Needed: 6,000 a year of a piece that joins a drone's propeller to its motor. The motor's bell ends in a flat face 22 mm across, with a 3.97 mm shaft standing 3 mm proud and three M2 threads, 4 mm deep, on a 14 mm circle; the propeller's hub is 14 mm across and 9 mm high with a 6.05 mm bore, and above it come a 3 mm cone washer and an M6 locknut up to 8 mm high. At 9,700 rpm it passes 0.24 N m and 15 N of upward pull, must run true, and has to survive many propeller changes outdoors.

Running true means that shaft bore and stud share one axis, so I turn the piece from 6061-T6 bar and mill the screw pockets afterwards.

A 4 mm bore, 4 mm deep, centres it on the shaft. The flange is 20 mm across and 7.5 mm high. The hub's rim lies right on the screw circle, so the M2 heads lie in pockets 2.5 mm deep, 0.5 mm below the surface. Beneath them 5 mm of metal remains.

The stud rises 24.5 mm; hub, washer and nut take up to 20. Its lowest 8 mm is plain and centres the hub, and the M6 thread begins 1 mm below the hub's top, so the nut can always pull down. Friction under the hub drives the propeller: at 0.2 and a 5 mm radius, 0.24 N m needs about 240 N of clamping, which an M6 nut gives easily.

CAD program (FreeCAD, mm):

```python
"""Prop adapter."""

import FreeCAD as App
import Part
from FreeCAD import Vector

EDGE_BREAK = 0.3
THREAD_LEAD = 0.7
M2_HOLE = 2.2
SHAFT_D = 4
PILOT_DEPTH = 4
PILOT_DRILL = 3.8
ADAPTER_D = 20
ADAPTER_H = 7.5
STUD_D = 6
STUD_L = 24.5
ADAPTER_PCD, ADAPTER_SCREWS, ADAPTER_POCKET_D, ADAPTER_POCKET_H = 14, 3, 4.2, 2.5

adapter = Part.makeCylinder(ADAPTER_D / 2, ADAPTER_H)
adapter = adapter.makeChamfer(EDGE_BREAK, [e for e in adapter.Edges if isinstance(e.Curve, Part.Circle)])
stud = Part.makeCylinder(STUD_D / 2, ADAPTER_H + STUD_L)  # M6
stud = stud.makeChamfer(THREAD_LEAD, [e for e in stud.Edges if e.BoundBox.ZMin > ADAPTER_H])
adapter = adapter.fuse(stud).removeSplitter()
adapter = adapter.cut(Part.makeCylinder(SHAFT_D / 2, PILOT_DEPTH))  # centres it on the motor's shaft
adapter = adapter.cut(Part.makeCylinder(PILOT_DRILL / 2, PILOT_DEPTH + 1))

hole = Part.makeCylinder(M2_HOLE / 2, ADAPTER_H, Vector(ADAPTER_PCD / 2, 0, 0))
pocket = Part.makeCylinder(
    ADAPTER_POCKET_D / 2, ADAPTER_POCKET_H, Vector(ADAPTER_PCD / 2, 0, ADAPTER_H - ADAPTER_POCKET_H)
)
screw = hole.fuse(pocket)
for i in range(ADAPTER_SCREWS):
    adapter = adapter.cut(screw.rotated(Vector(0, 0, 0), Vector(0, 0, 1), i * 360 / ADAPTER_SCREWS))

result = adapter.removeSplitter()
Part.show(result)
```
